Each of a glass lifter's four suction pads hangs on an arm that slides into a square socket and can be set 40 mm further out or removed. With the socket's mouth as datum, the bore is 50.8 mm square and 180 mm deep on its centre line, ending at a wall slanted 30° from square; a 12 mm lock pin crosses it 30 mm inside, and with the arm in, the pad's centre is 552 mm outside, carried by two crosswise 12 mm shoulder screws 24 mm apart in depth, while two springs of 11.4 mm inner diameter, 28 mm to either side of that centre, press on the glass-side face and need locating. The pad pulls toward the glass with 981 N, or across the arm with 736 N, and twice that if half the pads fail; use is indoors, and 1,200 arms are made a year.

Bending at the socket's mouth governs. With the arm set out, the pad is 592 mm away: 1,962 N gives 1,160 N m, and a 50 x 50 x 2.5 mm tube sees 171 MPa. S355 leaves a factor of two.

Precision tube slides in the 50.8 mm bore with 0.4 mm a side and needs no machining outside. It is sawn to 775 mm, drilled in a jig and zinc plated, since paint would scrape off in the socket.

The inner end stops 15 mm short of the wall's centre, because the slanted wall comes 14.4 mm forward at the tube's edge. Two 12.5 mm cross holes, 40 mm apart, give the two settings. They weaken the tube against the pull across it: set out, 1,472 N x 582 mm gives 160 MPa at the free hole.

The 12.1 mm holes hold the shoulder screws closely. Two countersunk holes take M6 rivet nuts, whose screw heads centre the springs.

CAD program (build123d, mm):

```python
"""Arm. x runs outward from its inner end, which lies 165 mm inside the socket's mouth with the arm in; z points away from the glass.

ARM_START, LOCK_PIN_S, PAD_S and ARM_END are counted from the slanted wall on the centre line, 180 mm inside the mouth;
GUIDE_Y is counted toward the glass, from the face of the 60 mm socket that is turned away from it.
"""

from build123d import *

RIVET_NUT = {4: (6, 8.3), 5: (7, 9.3), 6: (9, 11.3)}
TUBE = 60
ARM, ARM_WALL, ARM_R = 50, 2.5, 5  # precision tube EN 10305-5, within 0.3
ARM_START, PAD_S, ARM_END = 15, 732, 790
LOCK_PIN_S = 150
LOCK_HOLE_D = 12.5
ARM_STEP = 40
GUIDE_HOLE_D = 12.1
GUIDE_Y = (18, 42)
PAD_SPRING_S = 28
X, Y, Z = Vector(1, 0, 0), Vector(0, 1, 0), Vector(0, 0, 1)
UP = (Align.CENTER, Align.CENTER, Align.MIN)
SIDES = (1, -1)


def at(point, z_dir=Z, x_dir=None):
    """A place whose z points along z_dir."""
    z_dir = Vector(z_dir).normalized()
    return Location(Plane(point, x_dir or (Y if abs(z_dir.X) > 0.9 else X - z_dir * z_dir.X), z_dir))


def holes(diameter, depth, way, *points):
    """Round holes that start at the points and run along way."""
    with Locations(*[at(p, way) for p in points]):
        Cylinder(diameter / 2, depth, align=UP, mode=Mode.SUBTRACT)


def sinks(diameter, size, way, *points):
    """Lead-in chamfers at the mouths of holes."""
    with Locations(*[at(p, way) for p in points]):
        Cone(diameter / 2 + size, diameter / 2, size, align=UP, mode=Mode.SUBTRACT)


def nut_seats(size, wall, way, *points):
    """Countersunk holes for rivet nuts."""
    body, head = RIVET_NUT[size]
    holes(body, wall, way, *points)
    sinks(body, (head - body) / 2, way, *points)


def tube_section(plane, size, wall, radius):
    with BuildSketch(plane) as section:
        RectangleRounded(size, size, radius)
        RectangleRounded(size - 2 * wall, size - 2 * wall, radius - wall, mode=Mode.SUBTRACT)
    return section.sketch


ARM_LOCK_HOLES = [(s - ARM_START, -ARM / 2, 0) for s in (LOCK_PIN_S, LOCK_PIN_S - ARM_STEP)]
ARM_GUIDE_HOLES = [(PAD_S - ARM_START, -ARM / 2, TUBE / 2 - y) for y in GUIDE_Y]
ARM_SPRING_HOLES = [(PAD_S - ARM_START + i * PAD_SPRING_S, 0, -ARM / 2) for i in SIDES]

with BuildPart() as part:
    extrude(tube_section(Plane.YZ, ARM, ARM_WALL, ARM_R), ARM_END - ARM_START)
    holes(LOCK_HOLE_D, ARM, Y, *ARM_LOCK_HOLES)
    holes(GUIDE_HOLE_D, ARM, Y, *ARM_GUIDE_HOLES)
    nut_seats(6, ARM_WALL, Z, *ARM_SPRING_HOLES)

result = part.part
```
